The operator of our wire EDM reads the offset of a small taper slide from a scale on the fixed arm above it. Please design the pointer that rides on the slide.

It stands on a ledge of the slide, 18 mm wide, beside the arm. The scale is upright, and its face lies 16.8 mm in from the ledge's outer edge. Heights from the ledge:

- The scale's foot is at 24 mm and its ticks start at 25 mm. They are 10 mm apart.
- The heads of the scale's screws begin at 35 mm and stand 1.65 mm out of its face.

The slide moves 205 mm each way, so the pointer passes a screw in the scale's middle and two near its ends. It must not touch scale or screws. There is no load but an occasional knock, and water mist settles on it. Yearly need: 50.

A bent strip does this job: a foot on the ledge and an upright finger before the scale. It is stainless 304, 1.21 mm thick, laser cut and bent once. It stays bare in the mist, so no paint blurs the tip.

The foot is 16 mm long and ends at the ledge's outer edge. That puts the finger 0.8 mm from the scale, close enough to read without much error from a slanting view.

The finger is 26 mm high. Its tip covers the first 1 mm of the ticks and leaves the rest in sight. It also stays 9 mm below the scale's screw heads, which stand out farther than the 0.8 mm gap and would catch a taller finger.

The strip is 14 mm wide and narrows over its last 12 mm to a tip of 1.2 mm, fine enough for ticks 10 mm apart. One M3 screw holds the foot.

CAD program (FreeCAD, mm):

```python
"""U pointer."""

import math
import FreeCAD as App
import Part
from FreeCAD import Vector

THIN = 1.21
SHORT_POINTER = (16, 22)
CLEARANCE = {3: 3.4}


def folded(foot, height, width, t):
    """Sheet bent up at the origin, with an inside radius of one thickness."""
    bend = Vector(-2 * t, 0, 2 * t)
    middle = Vector(math.sqrt(0.5), 0, -math.sqrt(0.5))
    a = Vector(-foot, 0, 0)
    b = Vector(-2 * t, 0, 0)
    c = Vector(0, 0, 2 * t)
    d = Vector(0, 0, height)
    e = Vector(-t, 0, height)
    f = Vector(-t, 0, 2 * t)
    g = Vector(-2 * t, 0, t)
    h = Vector(-foot, 0, t)
    profile = Part.Wire([
        Part.makeLine(a, b),
        Part.Arc(b, bend + middle * (2 * t), c).toShape(),
        Part.makeLine(c, d),
        Part.makeLine(d, e),
        Part.makeLine(e, f),
        Part.Arc(f, bend + middle * t, g).toShape(),
        Part.makeLine(g, h),
        Part.makeLine(h, a),
    ])
    profile.translate(Vector(0, -width / 2, 0))
    return Part.Face(profile).extrude(Vector(0, width, 0))


def pointer(foot, rise):
    sheet = folded(foot, rise + 4, 14, THIN)

    half = [(7, 0), (7, rise - 8), (0.6, rise + 4)]
    points = half + [(-y, z) for y, z in reversed(half)]
    outline = Part.makePolygon([Vector(-foot, y, z) for y, z in points + points[:1]])
    part = sheet.common(Part.Face(outline).extrude(Vector(foot, 0, 0)))

    hole = Part.makeCylinder(CLEARANCE[3] / 2, THIN + 2, Vector(6 - foot, 0, -1))
    return part.cut(hole).removeSplitter()


result = pointer(*SHORT_POINTER)
Part.show(result)
```
